An underwater crawler keeps its battery and electronics in a dry cylinder, closed by a cap at each end. You design the cylinder between the caps.

- Two cross frames carry it, in bores of 118 mm, each 10 mm wide. The frames' outer faces are 190 mm apart.
- Only the track plates hold the frames apart. Each frame, of 6061-T6, reaches them by an arm on each side, 30 mm high, 10 mm thick and 39 mm long, whose middle lies 41 mm below the cylinder's axis.
- The caps' flanges must seat on those outer faces, never on the cylinder.
- Each cap enters with a spigot 111.92 mm across and 14 mm long. It has two O-rings of 2.5 mm cord in grooves 108 mm across; the first groove begins 2.6 mm from the flange.
- The O-rings want about 20% squeeze and must go in without being cut.
- Outside pressure is 0.3 MPa in service and 0.45 MPa in test.
- Salt water and silt reach the outside.
- 60 a year.

The caps and frames leave room for a wall of about 3 mm, so the first question is whether that is enough. In 6061-T6, hoop stress at test pressure is 0.45 x 118 / (2 x 2.95) = 9 MPa. A long tube of this section buckles only above 2 MPa, so it needs no ribs.

The bore is 112 mm. That leaves a 2.0 mm gap over the groove for 2.5 mm cord, which is 20% squeeze. The outside is 117.9, to slide into the frames. The length is 189.7, so 0.3 mm of play remains and the caps seat on the frames when the robot is out of the water.

Under water that play alone is not enough. In service the pressure pushes each cap in with 0.3 x 112² x π/4 = 2960 N, or 1480 N on each arm of its frame. Unchecked, that would twist the arms by 1480 x 41 x 39 / (26000 x 7900) = 0.0115 rad and bring each frame in by about 0.5 mm at the axis. The play would close first, and the caps would land on the cylinder. So the tube has a collar 122 mm across and 5 mm wide against the inner face of each frame, with the collars' outer faces 169.9 mm apart. The frames' inner faces are 170 mm apart, so the collars stop them after 0.1 mm in all, and 0.1 mm stays free under each cap. At test pressure the thrust is 4430 N, which puts 4 MPa into the wall and shortens it by only 0.01 mm.

Each end of the bore opens to 113.4 over 2 mm, a slow cone that presses the O-rings in. It has to stop there, because the first groove begins at 2.6 mm.

It is turned outside and inside, collars included, in one chucking from thick-walled tube more than 122 mm across, which keeps the thin wall even, then parted and faced. Hard anodising protects it from salt.

CAD program (CadQuery, mm):

```python
"""Hull tube.

z runs along the axis from the tube's front end, which lies 0.15 inside the front frame's outer face.
TUBE_FRONT and TUBE_REAR are the frames' outer faces, measured from a point on the robot between them.
"""

import cadquery as cq

EDGE = 0.5  # chamfer on the outside's ends and on the collars; the bore has its own cones

TUBE_D = 118
TUBE_BORE = 112
TUBE_FRONT = -86
TUBE_REAR = 104
TUBE_LONG = TUBE_REAR - TUBE_FRONT - 0.3
COLLAR, COLLAR_SPAN = (122, 5), 169.9  # diameter and width; distance over the collars' outer faces, which hold the frames apart
TUBE_END = (TUBE_D - 0.1, (TUBE_LONG - COLLAR_SPAN) / 2)  # it lies in a frame, and ends 0.1 short of the cap when the frame bears on the collar
TUBE_INSIDE = [(TUBE_BORE + 1.4, 0), (TUBE_BORE, 2), (TUBE_BORE, TUBE_LONG - 2), (TUBE_BORE + 1.4, TUBE_LONG)]

tube = cq.Workplane("XY").circle(TUBE_END[0] / 2).extrude(TUBE_LONG).edges("%CIRCLE").chamfer(EDGE)

collar = cq.Workplane("XY").circle(COLLAR[0] / 2).extrude(COLLAR[1]).edges("%CIRCLE").chamfer(EDGE)
for z in (TUBE_END[1], TUBE_LONG - TUBE_END[1] - COLLAR[1]):
    tube = tube.union(collar.translate((0, 0, z)))

bore = (
    cq.Workplane("XZ")
    .polyline([(0, 0)] + [(d / 2, z) for d, z in TUBE_INSIDE] + [(0, TUBE_LONG)])
    .close()
    .revolve(360, (0, 0, 0), (0, 1, 0))
)
tube = tube.cut(bore)

result = tube
```
